A red lamp on a drive's inner board warns that the capacitors are charged. It points sideways, so its light has to be brought to the front panel.
- The panel is 2 mm thick, with an opening 4.8 mm wide and 2.8 mm high. The opening's centre is the datum.
- The lamp is a 3 mm LED. Its axis lies 8.7 mm behind the panel's outer face, level with the opening's centre.
- The lamp's tip is 18 mm to the right of the opening's centre and shines left.
- The light must end flush with the panel, and the part mustn't fall or be pushed out through the opening.
- It goes in from behind.
- 20,000 a year.

One bent bar of clear polycarbonate does it. The section is 4.6 × 2.6 mm, which fills the opening with 0.1 mm to spare on each side. It loses a sliver of the 3 mm lamp's light above and below.

The corner is cut at 45°. Polycarbonate reflects totally beyond about 39°, so that face is a mirror without any coating, as long as it is polished and stays clean. The bar ends 0.8 mm short of the lamp, so the two never touch when the panel is fitted.

Two lugs, 1 mm out on each side and 1.2 mm thick, stop against the panel's back and leave the front end flush. They also give glue a place out of the light. The part is flat in one direction, so it is moulded lying down in a polished cavity, with the gate on a hidden lug.

The part in CadQuery (millimetres):

```python
"""Light guide. Carries the charge lamp's light from the power board round a mirror face to the front.
Seen from the front, x points right, y up and z out of the panel. The opening's centre is at x = 9.3, y = 0, and the panel's outer face at z = 160."""

import cadquery as cq

STEP_Z = 160
WALL = 2
POWER_X = 32.5
CHARGE_AT, CHARGE_SIZE, CHARGE_LAMP_Z = (9.3, 136.7), (4.6, 2.6), 151.3

left, right, low = CHARGE_AT[0] - CHARGE_SIZE[0] / 2, CHARGE_AT[0] + CHARGE_SIZE[0] / 2, CHARGE_LAMP_Z - CHARGE_SIZE[0] / 2
high, inner, end = low + CHARGE_SIZE[0], STEP_Z - WALL, POWER_X - 6

guide = (
    cq.Workplane("XZ")
    .polyline([
        (left, STEP_Z), (left, inner), (left - 1, inner), (left - 1, inner - 1.2), (left, inner - 1.2),
        (left, high), (right, low), (end, low), (end, high), (right, high),
        (right, inner - 1.2), (right + 1, inner - 1.2), (right + 1, inner), (right, inner), (right, STEP_Z),
    ])
    .close()
    .extrude(CHARGE_SIZE[1] / 2, both=True)
    .edges(cq.selectors.NearestToPointSelector((right, 0, high)))
    .fillet(0.5)
)

result = guide
```
